- Supports a cover's foam seal along one side wall of an outdoor electrical box.
- Datum: the cover's outer rear face (y, forward) and the underside of the box's floor (z, up).
- The cover is 1.5 mm sheet. Its top is at z 203; it slopes from y 59 down to the rear face at z 115.
- The seal comes along a front lip ending at y 82, z 198, and goes on along a rear lip ending at y 5, z 28. Both lips are 1.5 mm sheet, and their outer faces lie 5 mm under the cover's outside.
- Tape: 8 wide, 4.8 thick, to be squeezed by about a quarter.
- The opening should stay as wide as possible, for hands and wiring.
- 600 a year, two per box. Rain outside.

The tape must cross from lip to lip without a step, so the ledge follows the cover at the lips' depth: 5 mm from its outside. Less the 1.5 mm cover, that leaves a 3.5 mm gap, which squeezes 4.8 mm tape by 27%.

It is a strip of 1.5 mm DC01, the same thickness as the lips, so the ends meet them flush. The laser cuts it and the brake makes two bends, 56 degrees at the ridge and 34 at the eave, with 1.5 mm inner radii. Its long edge is welded to the side wall, which holds it along its whole length, so it needs no stiffening flange.

The width is 14 mm. The tape takes the inner 8, and 6 mm remain beside the wall for the weld. A wider ledge would only narrow the opening. It has no holes, but its seams with the wall and the lips lie wholly or partly outside the tape, where rain gets in. So the weld along the wall must be unbroken, and each end is welded to its lip across the full 14 mm and ground flush under the tape.

The part in CadQuery (millimetres):

```python
"""Seal ledge. Here y runs to the rear: the cover's outer rear face is at y 525, the underside of the box's floor at z 400, and x 0 is the middle of the ledge's width."""

from math import atan2, degrees, radians, tan
import cadquery as cq

TUBE = 50
FRAME_Z = 375
FRAME_TOP = FRAME_Z + TUBE / 2
RAIL_REAR = 525
BOX_T = 1.5
BOX_FRONT = 415
BOX_TOP = 603
BOX_REAR, BOX_RIDGE_Y, BOX_EAVE_Z, BOX_LIP = RAIL_REAR, 466, 515, 28
COVER_POST = 5
LEDGE = 14

SLOPE = degrees(atan2(BOX_TOP - BOX_EAVE_Z, BOX_REAR - BOX_RIDGE_Y))


def under_cover(depth, front, bottom):
    """A line in (y, z) that follows the cover at that depth."""
    ridge, eave = depth * tan(radians(SLOPE / 2)), depth * tan(radians(45 - SLOPE / 2))
    return [(front, BOX_TOP - depth), (BOX_RIDGE_Y - ridge, BOX_TOP - depth), (BOX_REAR - depth, BOX_EAVE_Z - eave), (BOX_REAR - depth, bottom)]


def bend(point):
    """Selects the edge across the ledge at a point in (y, z)."""
    return cq.selectors.NearestToPointSelector((0, *point))


outer = under_cover(COVER_POST, BOX_FRONT + BOX_LIP, FRAME_TOP + BOX_LIP)
inner = under_cover(COVER_POST + BOX_T, BOX_FRONT + BOX_LIP, FRAME_TOP + BOX_LIP)

ledge = (
    cq.Workplane("YZ")
    .polyline(outer + inner[::-1])
    .close()
    .extrude(LEDGE / 2, both=True)
    .edges(bend(inner[1]) + bend(inner[2]))
    .fillet(BOX_T)
    .edges(bend(outer[1]) + bend(outer[2]))
    .fillet(2 * BOX_T)
)

result = ledge
```
